Two thousand small plugs a year close the backs of the air valves in a robot tool changer, hold each valve's spring and stop its ball. From the block's back face, the hole is 10.2 mm wide for 1.5 mm, then 8.2 mm for 2 mm, then threaded M8 x 1. The 6.35 mm ball's centre lies 15.5 mm in when shut; it must be free to lift 1.5 mm, and must stop before 3 mm. The spring is 5 mm across and needs 6.2 mm of length with the ball shut. Air at 0.7 MPa passes to a 4.2 mm side hole centred 11.5 mm in, of which at least 5 mm² must stay open. An O-ring of 5.5 x 1.5 makes the seal. Customers take the plug out with a hex key to empty a port for vacuum, and nothing may stand proud of the back.

At this number the plug should drop off a lathe quickly, so it is free-cutting brass C360, turned from bar with a broached 3 mm socket. The air pushes it out with only 0.7 MPa x 53 mm² = 37 N, which 8 mm of M8 x 1 thread carries easily.

The length, 11.5 mm, does two jobs. It puts the rim of the cup where the ball lands after 2.8 mm of lift, and it ends level with the middle of the side hole, so half of that hole, about 7 mm², stays open. The cup is 5.2 mm wide and 4.6 mm deep: it keeps the spring upright, and its chamfer leads the spring in. Some 2 mm of brass is left between cup and socket. The 5.8 mm neck squeezes the O-ring by a fifth in its 8.2 mm bore, and the 1.5 mm head finishes flush.

The model, in FreeCAD:

```python
"""Valve plug. Its cup guides the valve's spring and ends the ball's lift; it comes out to empty a port for vacuum."""

import FreeCAD as App
import Part
from FreeCAD import Vector
from math import cos, pi, radians, sin, sqrt, tan

EDGE = 0.3  # chamfer on the edges that a hand meets
DRILL_POINT = 140
BLOCK_T = 21.5
THROAT_D = 5
SEAT_Z = -4
VALVE_BALL_D = 6.35
VALVE_LIFT = 2.8
PLUG_THREAD_D = 8
PLUG_PITCH = 1
PLUG_HEAD_D, PLUG_HEAD_T, PLUG_NECK_D, PLUG_NECK_L = 10, 1.5, 5.8, 2
PLUG_CUP_D, PLUG_CUP_DEPTH, PLUG_CUP_LEAD = 5.2, 4.6, 0.6
PLUG_KEY, PLUG_KEY_DEPTH, PLUG_DRILL_DEPTH = 3, 3, 4.2
VALVE_BALL_Z = SEAT_Z - sqrt(VALVE_BALL_D**2 - THROAT_D**2) / 2
PLUG_L = BLOCK_T + VALVE_BALL_Z - VALVE_LIFT - sqrt(VALVE_BALL_D**2 - PLUG_CUP_D**2) / 2 + PLUG_CUP_LEAD


def point_of(d, angle=DRILL_POINT):
    """Length of a drill's point."""
    return d / 2 / tan(radians(angle / 2))


def turned(profile):
    """The solid that a profile of (radius, z) sweeps about Z."""
    points = [Vector(r, 0, z) for r, z in profile]
    face = Part.Face(Part.makePolygon(points + points[:1]))
    return face.revolve(Vector(0, 0, 0), Vector(0, 0, 1), 360)


def drilled(d, depth):
    """A blind hole from z = 0 down, with the drill's point."""
    return turned([(0, 0), (d / 2, 0), (d / 2, -depth), (0, -depth - point_of(d))])


head, neck, thread, cup = PLUG_HEAD_D / 2, PLUG_NECK_D / 2, PLUG_THREAD_D / 2, PLUG_CUP_D / 2
neck_z, lead = PLUG_HEAD_T + PLUG_NECK_L, 0.6 * PLUG_PITCH
pilot = drilled(PLUG_KEY, PLUG_DRILL_DEPTH).rotated(Vector(0, 0, 0), Vector(1, 0, 0), 180)
plug = turned([(0, 0), (head - EDGE, 0), (head, EDGE), (head, PLUG_HEAD_T), (neck, PLUG_HEAD_T), (neck, neck_z), (thread, neck_z),
               (thread, PLUG_L - lead), (thread - lead, PLUG_L), (cup + PLUG_CUP_LEAD, PLUG_L), (cup, PLUG_L - PLUG_CUP_LEAD),
               (cup, PLUG_L - PLUG_CUP_DEPTH), (0, PLUG_L - PLUG_CUP_DEPTH)])

key_r = (PLUG_KEY / 2 + 0.03) / cos(pi / 6)  # to the hexagon's corners
corners = [Vector(key_r * cos(i * pi / 3), key_r * sin(i * pi / 3), 0) for i in range(6)]
key = Part.Face(Part.makePolygon(corners + corners[:1])).extrude(Vector(0, 0, PLUG_KEY_DEPTH))

result = plug.cut(pilot).cut(key).removeSplitter()
Part.show(result)
```
